A 43 kg walking robot can lean sideways beyond the edge of its foot. An arm on each foot must hold a ball castor out there to catch it.

Heights count from the floor, distances outward from the ankle's axis.

- The foot offers a flat seat 11 mm high, from 34 mm out to its edge at 89 mm. It is free from 28 mm in front of the axis to 27 mm behind.
- M4 threads in the seat: 53 and 66 mm out, 12 mm to each side.
- The castor is 29.5 mm tall from ball to shoulder. Its shoulder is 36 mm across, with an M8 stem 8 mm long, pointing up.
- The ball stands 166 mm out and 1.5 mm above the floor.
- Load: twice the robot's weight, 850 N upward at the ball.
- 40 a year.

The castor's shoulder must sit 31 mm high and the seat is at 11 mm, so the arm has to rise 20 mm on its way out. I mill it from 6061, lying on its side. One profile cut then gives both levels and the slope between them.

It is 40 mm wide, which fits the seat with room on both sides and covers the castor's shoulder. The foot end is 10 mm thick. At the outer row of screws the load has a lever of 100 mm: 850 × 100 = 85 N m. Two 4.5 mm holes leave 31 mm of width, so the stress is 85,000 / (31 × 10² / 6) = 164 MPa, against a yield strength of about 276.

Over the castor the arm is about 11 mm thick and tapped M8 right through, so the 8 mm stem engages fully. The screw holes and the thread are made in a jig.

The part in CadQuery (millimetres):

```python
"""Outrigger. Rises outward from the foot, and holds a castor just off the floor."""

import cadquery as cq

CLEAR = {2: 2.2, 3: 3.4, 4: 4.5, 5: 5.5, 6: 6.6}

FOOT_RIM = 12
RIG_Z, RIG_W, RIG_GRIP = FOOT_RIM - 1, 40, 10
RIG_HOLES = [(x, y) for x in (53, 66) for y in (-12, 12)]
CASTOR_AT = (166, 0, 31)

(x, _, z), top = CASTOR_AT, RIG_Z + RIG_GRIP

# corners (x, z, radius), anticlockwise
corners = [
    (43, RIG_Z, 0), (120, RIG_Z, 2), (124, 22, 8), (x - 20, z, 8), (x + 22, z, 2),
    (x + 30, z + 6, 3), (x + 30, z + 15, 3), (x - 20, z + 9, 20), (74, top, 8), (43, top, 2),
]

arm = cq.Workplane("XZ").polyline([c[:2] for c in corners]).close().extrude(RIG_W / 2, both=True)
for cx, cz, r in corners:
    if r:
        arm = arm.edges("|Y").edges(cq.selectors.NearestToPointSelector((cx, 0, cz))).fillet(r)

arm = (
    arm.copyWorkplane(cq.Workplane("XY", origin=(0, 0, top)))
    .pushPoints(RIG_HOLES)
    .hole(CLEAR[4])
    .copyWorkplane(cq.Workplane("XY", origin=(0, 0, z + 15)))
    .pushPoints([CASTOR_AT[:2]])
    .hole(8)
)

result = arm
```
